A beam is wanted under the floor of a ride-on machine to carry the driver's seat behind the rear axle. It starts at the frame's front wall, 123 mm behind the king pin's axis, and supports the floor as far as 1,200 mm. The floor's underside is 425 mm above ground, and nothing may hang below 300 mm. A cross web at 772 to 778 mm holds the beam up and can be notched for it; the seat post, 50 mm square, stands over it at 1,160 mm. Driver and seat weigh 1.1 kN, doubled on bumps, and the driver may lean 200 mm to one side. The yearly quantity is 100.

Behind the web the beam is a 382 mm cantilever that is both bent and twisted, so I want a closed section. A hollow section of 100 × 50 × 4 mm in S235, laid flat, is stock material and needs one saw cut at each end. Its length is 1,077 mm, from the wall to the footboard's end.

On bumps the bending is 2.2 kN × 0.382 m = 0.84 kN m, over 18,000 mm³ that is 47 MPa. A leaning driver twists it with 2.2 kN × 0.2 m = 0.44 kN m. The closed tube takes this at about 12 MPa, where an open channel would twist visibly.

Lying flat, it offers the floor a 100 mm wide seat and the post a base wider than itself. It reaches down only to 375 mm above ground, 75 mm clear of the limit.

The model, in CadQuery:

```python
"""Spine.

z runs rearward from the front wall's rear face, 123 mm behind the king pin's axis; x runs across the machine and y up.
The origin is the middle of the section, 400 mm above ground.
"""

import cadquery as cq

WALL_X = 115
WALL_T = 8
FOOTBOARD_END = 1200
SPINE = (100, 50, 4)


def box_tube(section, run):
    """A hollow section along z, its corners rounded to twice the wall."""
    w, h, wall = section
    outer = cq.Workplane("XY").rect(w, h).extrude(run).edges("|Z").fillet(2 * wall)
    inner = cq.Workplane("XY").rect(w - 2 * wall, h - 2 * wall).extrude(run).edges("|Z").fillet(wall)
    return outer.cut(inner)


result = box_tube(SPINE, FOOTBOARD_END - WALL_X - WALL_T)
```
